On top of a plane's blade lies a plate that curls the shaving just behind the edge and also takes the depth adjustment. Distances run up from the cutting edge, heights from the blade's upper face.

- Blade: 30 mm wide, flat, with a 10 mm slot along its middle.
- Fixing: one M6 x 0.75 screw from below, at 51.3 mm.
- A clamp's nose presses with 170 N between 7.8 and 11.8 mm, at a height of 3.4 mm.
- A sprung cam presses with 130 N around 74 mm, at a height of 2 mm.
- At 37.8 mm a fixed screw with a 9.4 mm head must pass through, with the plate moving 1.5 mm each way.
- At 65.3 mm an adjuster tip, 3 mm along the blade and 3.4 mm across, drives the plate with under 0.1 mm of play. The plate must be able to turn 1 degree on it.
- No shaving may get under the front edge.
- Yearly number: 500.

Everything depends on the front lip lying tight on the blade. The plate is 2 mm C45 steel, laser cut and bent into a low arch. It touches the blade at the lip and again about 23 mm from the edge. The nose presses on the crown between them, so about 100 of its 170 N reach the lip. The model shows the plate as screwed down. It must be bent 3 degrees further at the crown, so that the free lip stands 0.5 mm proud and the screw alone presses it on with 40 N.

The lip stands 0.8 mm behind the edge. It is ground last, with a 3 degree undercut so that only its front line bears, and a 30 degree front that turns the shaving up.

The adjuster's window is 3.07 mm long, 0.07 mm more than the tip, and 7 mm wide so that the plate can turn. It is broached for square corners. The opening for the fixed screw is 14 x 10 mm and clears its head over the whole travel.

The fine M6 x 0.75 thread gets nearly three turns in 2 mm of steel. The plate ends 93 mm from the edge, beyond the cam.

The model, in FreeCAD:

```python
"""Chipbreaker. As screwed to the iron, which is the blade. The lip is ground sharp and undercut, so that only its front edge bears.

x = 0 lies 2.8 mm up from the cutting edge, and z = 0 is the blade's lower face, 2.8 mm below its upper one.
"""

import FreeCAD as App
import Part
from FreeCAD import Vector
from math import cos, radians, sin, tan

BED_ANGLE = 45
TIP_S = 62.5
TIP_D = 3
TIP_PLAY = 0.07
IRON_W = 30
IRON_T = 2.8
SLOT_W = 10
BREAKER_T, BREAKER_SHOULDER, BREAKER_CORNER, BREAKER_TOP, BREAKER_TOP_W = 2, 65, 88.5, 90, 18.5
HUMP_S, HUMP_H, HUMP_RISE, HUMP_FALL, HUMP_R = 7, 1.4, 6, 10, 3  # the chipbreaker arches over the iron to its lip
SET_BACK, LIP_ANGLE, UNDERCUT, PASS_L, YOKE_WINDOW_W = 0.8, 30, 3, 14, 7
BREAKER_SCREW_S = 48.5
BREAKER_SCREW_D = 6
EDGE = -IRON_T / tan(radians(BED_ANGLE))
STACK, LIP_S, HUMP_ROOT = IRON_T + BREAKER_T, EDGE + SET_BACK, HUMP_S + HUMP_H / tan(radians(HUMP_RISE))
CAP_SCREW_S = 35


def blade_plan(start, shoulder, corner, top, top_w):
    """A block with the chipbreaker's outline: parallel sides, tapered shoulders and an arched top."""
    w = IRON_W / 2
    sides = Part.makePolygon([
        Vector(corner, top_w / 2, 0),
        Vector(shoulder, w, 0),
        Vector(start, w, 0),
        Vector(start, -w, 0),
        Vector(shoulder, -w, 0),
        Vector(corner, -top_w / 2, 0),
    ])
    arch = Part.Arc(Vector(corner, -top_w / 2, 0), Vector(top, 0, 0), Vector(corner, top_w / 2, 0)).toShape()
    block = Part.Face(Part.Wire(sides.Edges + [arch])).extrude(Vector(0, 0, 2 * STACK))
    corners = [e for e in block.Edges if abs(e.CenterOfMass.x - corner) < 1e-6]
    return block.makeFillet(1, corners)


def extrude_profile(points, half_width):
    """Extrude a closed outline of (x, z) points to both sides of the XZ plane."""
    corners = [Vector(x, -half_width, z) for x, z in points]
    return Part.Face(Part.makePolygon(corners + corners[:1])).extrude(Vector(0, 2 * half_width, 0))


middle, start, reach = IRON_T + BREAKER_T / 2, LIP_S - 1, HUMP_S - LIP_S
half = BREAKER_T / 2

# corners of the bent strip, above and below its middle line
start_z = middle + HUMP_H - (HUMP_S - start) * tan(radians(HUMP_FALL))
start_dz = half / cos(radians(HUMP_FALL))
miter = half / cos(radians((HUMP_FALL + HUMP_RISE) / 2))
lean = radians((HUMP_FALL - HUMP_RISE) / 2)
hump_dx, hump_dz = -miter * sin(lean), miter * cos(lean)
root_dx = half * tan(radians(HUMP_RISE / 2))
hump_top = (HUMP_S + hump_dx, middle + HUMP_H + hump_dz)
hump_bottom = (HUMP_S - hump_dx, middle + HUMP_H - hump_dz)
root_top = (HUMP_ROOT + root_dx, middle + half)
root_bottom = (HUMP_ROOT - root_dx, middle - half)

breaker = extrude_profile([
    (start, start_z - start_dz), hump_bottom, root_bottom, (BREAKER_TOP + 1, middle - half),
    (BREAKER_TOP + 1, middle + half), root_top, hump_top, (start, start_z + start_dz),
], IRON_W)
for (x, z), radius in [
    (hump_top, HUMP_R + BREAKER_T),
    (hump_bottom, HUMP_R),
    (root_top, HUMP_R),
    (root_bottom, HUMP_R + BREAKER_T),
]:
    bend = min(breaker.Edges, key=lambda e: e.CenterOfMass.distanceToPoint(Vector(x, 0, z)))
    breaker = breaker.makeFillet(radius, [bend])

lip_cut = extrude_profile([
    (LIP_S, IRON_T), (HUMP_S, IRON_T + reach * tan(radians(UNDERCUT))), (HUMP_S, 0), (start - 1, 0),
    (start - 1, 2 * STACK), (HUMP_S, IRON_T + reach * tan(radians(LIP_ANGLE))),
], IRON_W + 1)

slot_r = SLOT_W / 2
slot_start, slot_end = CAP_SCREW_S - PASS_L / 2, CAP_SCREW_S + PASS_L / 2
a, b = Vector(slot_start + slot_r, -slot_r, 0), Vector(slot_end - slot_r, -slot_r, 0)
c, d = Vector(slot_end - slot_r, slot_r, 0), Vector(slot_start + slot_r, slot_r, 0)
slot = Part.Wire([
    Part.LineSegment(a, b).toShape(),
    Part.Arc(b, Vector(slot_end, 0, 0), c).toShape(),
    Part.LineSegment(c, d).toShape(),
    Part.Arc(d, Vector(slot_start, 0, 0), a).toShape(),
])
window_l = TIP_D + TIP_PLAY
openings = [
    Part.Face(slot).extrude(Vector(0, 0, 2 * STACK)),
    Part.makeBox(window_l, YOKE_WINDOW_W, 2 * STACK, Vector(TIP_S - window_l / 2, -YOKE_WINDOW_W / 2, 0)),
    Part.makeCylinder(BREAKER_SCREW_D / 2, 2 * STACK, Vector(BREAKER_SCREW_S, 0, 0)),
]

result = breaker.cut(lip_cut)
result = result.common(blade_plan(start, BREAKER_SHOULDER, BREAKER_CORNER, BREAKER_TOP, BREAKER_TOP_W))
for opening in openings:
    result = result.cut(opening)
result = result.removeSplitter()
Part.show(result)
```
